This is the shell of a robot arm's largest joint. It holds the drive and turns the load path through a right angle. The datum is the front face, on the joint axis.

- Reducer: flange 147 mm across on the face, body 115 mm reaching 32.5 mm behind it. Twelve M5 screws on a 132 mm circle reach 13.5 mm behind the face.
- Motor carrier: a 142 mm flange, fitted from behind, with six M4 screws on the same circle.
- Closing ring: seats 180 mm behind the face, with a 146 mm spigot 10 mm long and four radial M3 screws.
- Next arm part: axis square to the joint's, 70 mm behind the face. Its 104 mm spigot is 17.5 mm long, with its shoulder 110 mm from the joint axis, twelve radial M5 threads and a 4 mm dowel on a 110 mm circle. A 20 mm wide, 2 mm thick band covers the screws.
- Load: 280 N m lasting, 418 N m peak.
- Cables pass from the drive into the next part.
- 240 a year.

A hollow tee with two crossing bores would waste most of a solid block, and 240 a year don't pay for a die. I sand cast it in A356 and machine only the seats.

The body is 156 mm across with 6 mm walls, thinning to 5 mm round the closing ring. Behind the face stands a 16 mm thick seat, so the M5 screws get their full 13.5 mm of thread in the soft casting. It is bored to 115.02 mm for the reducer. The motor carrier bolts to the seat's machined back, so both units hang on one web.

The branch is 132 mm across, with a 104 mm socket 18 mm deep. Its end is turned down to 128 mm, so the band lies flush over the countersunk screws. A 96 mm cored passage lets the cables through. The branch runs into the body with a 2.5 mm blend. A 3 mm gauge hole in the side sets the joint's zero.

The model, in FreeCAD:

```python
"""Large housing."""

import FreeCAD as App
import Part
from FreeCAD import Vector

CLEAR = {3: 3.4, 5: 5.5}  # clearance holes, ISO 273
REAMED = 0.02  # a dowel's hole is this much under or over size
LEAD = 0.5  # lead-in chamfer
SUNK = 0.4  # a countersunk head on a round face lies this far under it
UP = Vector(0, 0, 1)
DOWN = Vector(0, 0, -1)
LEFT = Vector(-1, 0, 0)
RIGHT = Vector(1, 0, 0)
BAND_T = 2
RIM_SPIGOT = 10
RIM_SCREWS = 4
RIM_WALL = 5
BLEND = 4
CAST_STOCK = 2.5  # on a casting's machined faces
COUPLING_PIN, COUPLING_PIN_L = 4, 8
ZERO_D, ZERO_DEEP, ZERO_AT = 3, 5, 135  # a two-pin gauge in housing and output flange sets a joint's zero


class Wide:
    """The coupling of the large joints: a spigot in a socket, with radial screws under a band"""
    D, DEPTH, BAND, SCREW, COUNT = 104, 18, 20, 5, 12


class Large:
    """Base and shoulder joint. Z points to the output from the reducer's seat, X along the branch."""
    BRANCH = Wide
    OD, LENGTH, BRANCH_D, BRANCH_Z, BRANCH_X = 156, 180, 132, -70, 110
    # Strain wave unit, size 32, and all that follows
    GEAR_PCD, GEAR_M, BODY_D = 132, 5, 115
    SEAT, CUP_PCD, CUP_M = 16, 132, 4
    WALL = 6


def half_section(*corners):
    """Half the section of a round piece, from corners (diameter, z); a third number chamfers that corner."""
    points = [Vector(c[0] / 2, 0, c[1]) for c in corners]
    outline = []
    for k, corner in enumerate(corners):
        neighbours = (points[k - 1], points[(k + 1) % len(points)])
        outline += [points[k] + (n - points[k]).normalize() * corner[2] for n in neighbours] if corner[2:] else [points[k]]
    return Part.Face(Part.makePolygon(outline + outline[:1]))


def ring_section(bore, outside, z0, z1):
    return half_section((bore, z0), (outside, z0), (outside, z1), (bore, z1))


def cut_round(body, section, frame=App.Placement()):
    """Turn a half section about the frame's Z and take it away."""
    tool = section.revolve(Vector(0, 0, 0), UP, 360)
    return body.cut(tool.transformed(frame.toMatrix()))


def facing(point, way, x):
    """A place at a point whose Z looks that way."""
    return App.Placement(Vector(*point), App.Rotation(x, way.cross(x), way, "ZXY"))


def turned(angle):
    return App.Placement(Vector(0, 0, 0), App.Rotation(UP, angle))


def circle_of(pcd, count, z=0, start=0, way=UP):
    """Places on a bolt circle."""
    return [turned(start + 360 * k / count) * facing((pcd / 2, 0, z), way, RIGHT) for k in range(count)]


def round_about(d, count, z):
    """Places evenly round a cylinder, looking outward."""
    return [turned(360 * (k + 0.5) / count) * facing((d / 2, 0, z), RIGHT, UP) for k in range(count)]


def within(frame, places):
    return [frame * place for place in places]


def drill(body, places, d, depth, start=0.25):
    """Holes that enter at these places, against their Z."""
    tool = Part.makeCylinder(d / 2, depth + start, Vector(0, 0, -depth))
    return body.cut([tool.transformed(place.toMatrix()) for place in places])


def countersink(body, places, m, depth, sunk):
    """Holes for ISO 10642 screws."""
    mouth = 2.24 * m + 2 * (sunk + LEAD)
    body = drill(body, places, CLEAR[m], depth)
    height = (mouth - CLEAR[m]) / 2
    tool = Part.makeCone(CLEAR[m] / 2, mouth / 2, height, Vector(0, 0, LEAD - height))
    return body.cut([tool.transformed(place.toMatrix()) for place in places])


def branch_socket(s):
    """The socket at the end of a shell's branch; Z looks into it."""
    return facing((s.BRANCH_X, 0, s.BRANCH_Z), LEFT, UP)


def coupling_screws(c, d):
    return round_about(d, c.COUNT, c.DEPTH / 2)


def gear_screws(s, z):
    return circle_of(s.GEAR_PCD, 12, z)


def cup_screws(s, z):
    return circle_of(s.CUP_PCD, 6, z, 15)


def coupling_pin(c, z, way=UP):
    return circle_of(c.D + COUPLING_PIN + 2, 1, z, 0, way)


def zero_holes(d, z, count):
    return [turned(ZERO_AT + 180 * k) * facing((d / 2, 0, z), RIGHT, UP) for k in range(count)]


def rim_screws(d, z):
    return round_about(d, RIM_SCREWS, z)


def register(s):
    """The turned bore at a shell's back that takes the rim."""
    return s.OD - 2 * RIM_WALL


def tee(s):
    """The outside of a T-shaped shell with its blend."""
    # The barrel's seam lies opposite the branch, clear of the blend
    barrel = Part.makeCylinder(s.OD / 2, s.LENGTH, Vector(0, 0, -s.LENGTH)).rotated(Vector(0, 0, 0), UP, 180)
    branch = Part.makeCylinder(s.BRANCH_D / 2, s.BRANCH_X, Vector(0, 0, s.BRANCH_Z), RIGHT)
    body = barrel.fuse(branch).removeSplitter()
    joint = [e for e in body.Edges if isinstance(e.Curve, Part.BSplineCurve)]
    return body.makeFillet(BLEND if -s.BRANCH_Z - s.BRANCH_D / 2 >= BLEND + 2 else BLEND - 1.5, joint)


def socket_section(c, band_d):
    """What the machine takes away inside and outside a socket."""
    inside = half_section((0, 0), (c.D + 2 * LEAD, 0), (c.D, LEAD), (c.D, c.DEPTH), (0, c.DEPTH))
    return [inside, ring_section(band_d - 2 * BAND_T, band_d + 30, 0, c.BAND)]


def cut_socket(body, frame, c, band_d):
    for section in socket_section(c, band_d):
        body = cut_round(body, section, frame)
    sleeve = band_d - 2 * BAND_T
    body = countersink(body, within(frame, coupling_screws(c, sleeve)), c.SCREW, (sleeve - c.D) / 2 + 1, SUNK)
    return drill(body, within(frame, coupling_pin(c, 0, DOWN)), COUPLING_PIN + REAMED, COUPLING_PIN_L / 2 + 1.5)


def passage(s):
    """The cored way through the branch."""
    return s.BRANCH.D - 8


def cut_shell(body, s, room_from):
    """The cored room in a shell, its branch's socket, and the seat of its rim."""
    room, seat, end = s.OD - 2 * s.WALL, register(s), -s.LENGTH
    body = cut_round(body, half_section((0, room_from), (room, room_from, 1.2), (room, end + RIM_SPIGOT + 1), (seat, end + RIM_SPIGOT + 1), (seat, end + LEAD), (seat + 2 * LEAD, end), (0, end)))
    body = cut_round(body, half_section((s.OD - 2, end), (s.OD + 2, end), (s.OD + 2, end + 2)))
    body = drill(body, [facing((s.BRANCH_X, 0, s.BRANCH_Z), RIGHT, UP)], passage(s), s.BRANCH_X)
    body = cut_socket(body, branch_socket(s), s.BRANCH, s.BRANCH_D)
    return countersink(body, rim_screws(s.OD, end + RIM_SPIGOT / 2 + 1), 3, RIM_WALL + 1, SUNK / 2)


s = Large

housing = tee(s)
housing = cut_shell(housing, s, -s.SEAT - CAST_STOCK)
bore = s.BODY_D + 0.02  # H7 for the reducer
housing = cut_round(housing, half_section((0, 0), (bore + 2 * LEAD, 0), (bore, -LEAD), (bore, -s.SEAT), (0, -s.SEAT)))
housing = cut_round(housing, ring_section(0, register(s) - 1, -s.SEAT - 5, -s.SEAT))  # back face for the motor cup
housing = drill(housing, gear_screws(s, 0), s.GEAR_M, s.SEAT)
housing = drill(housing, cup_screws(s, 0), s.CUP_M, s.SEAT)
housing = drill(housing, zero_holes(s.OD, -s.SEAT / 2, 1), ZERO_D + REAMED, ZERO_DEEP)

result = housing.removeSplitter()
Part.show(result)
```
